A small gearmotor feeds glue in a desk-top printer, and this gear goes on its shaft. The shaft is 3 mm thick with a flat 1.0 mm from its centre, and stands 7.6 mm out of the motor's face; the gear to be driven has 36 stub teeth, module 1, 20°, 0.85 mm high above the pitch circle and 1.15 mm deep below it, is 5.8 mm wide, and runs 24 mm away with its mid-plane 4.0 mm from that face. The motor's clutch slips at 0.006 N·m and it turns at 80 rpm, dry and indoors. One gear a year is enough.

The centre distance fixes the teeth: 24 mm less the big gear's 18 mm leaves a pitch radius of 6 mm, so 12 teeth. At the clutch's 0.006 N·m the tooth force is 0.006 / 0.006 = 1 N, which is little for nylon, and it runs dry. A single gear is sintered in PA12, lying flat so that the tooth outline is in the plane of the layers.

It is 6.8 mm wide. That overlaps the mating gear by 0.5 mm on each side and stays 0.6 mm off the motor's face.

The bore is 3.3 mm with its flat 1.15 mm from the centre, looser than the shaft by more than the print strays. Glue fills the gap and keeps the gear from sliding off, while the flat carries the torque. Between bore and tooth roots 3.2 mm of nylon remains.

The model, in CadQuery:

```python
"""Motor pinion. Its axis is z, and z = 0 is its mid-plane, 4.0 mm from the motor's face."""

import math
import cadquery as cq

PITCH = 8.0  # grid of the toy bricks that the printer is built of
PLAY = 0.1  # on each side of a brick
PRINT_PLAY = 0.3  # across the printed bore: more than the print strays, and filled by glue
UNIT = PITCH - 2 * PLAY  # width of the narrowest brick
PRESSURE, ADDENDUM, DEDENDUM, TOOTH = 20, 0.85, 1.15, 1.4
SHAFT_D = 3
SHAFT_FLAT = 1


def toothed(teeth):
    """The outline of a spur gear, with one tooth on +x."""
    pitch, angle = teeth / 2, math.radians(PRESSURE)
    base, root, tip = pitch * math.cos(angle), pitch - DEDENDUM, pitch + ADDENDUM
    start = max(base, root)
    middle = (start + tip) / 2

    def flank(r, turn, side):
        roll = math.acos(min(base / r, 1))
        half = TOOTH / teeth + math.tan(angle) - angle - math.tan(roll) + roll
        return r * math.cos(turn + side * half), r * math.sin(turn + side * half)

    outline = cq.Workplane("XY").moveTo(*flank(root, 0, -1))
    for k in range(teeth):
        turn, step = 2 * math.pi * k / teeth, 2 * math.pi / teeth
        if start > root:
            outline = outline.lineTo(*flank(start, turn, -1))
        outline = (
            outline.threePointArc(flank(middle, turn, -1), flank(tip, turn, -1))
            .lineTo(*flank(tip, turn, 1))
            .threePointArc(flank(middle, turn, 1), flank(start, turn, 1))
        )
        if start > root:
            outline = outline.lineTo(*flank(root, turn, 1))
        outline = outline.lineTo(*flank(root, turn + step, -1))
    return outline.close()


def flatted(d, flat):
    half = math.sqrt((d / 2) ** 2 - flat**2)
    return cq.Workplane("XY").moveTo(flat, -half).threePointArc((-d / 2, 0), (flat, half)).close()


pinion = toothed(12).extrude(UNIT / 2 - 0.5, both=True)
bore = flatted(SHAFT_D + PRINT_PLAY, SHAFT_FLAT + PRINT_PLAY / 2).extrude(UNIT, both=True)

result = pinion.cut(bore)
```
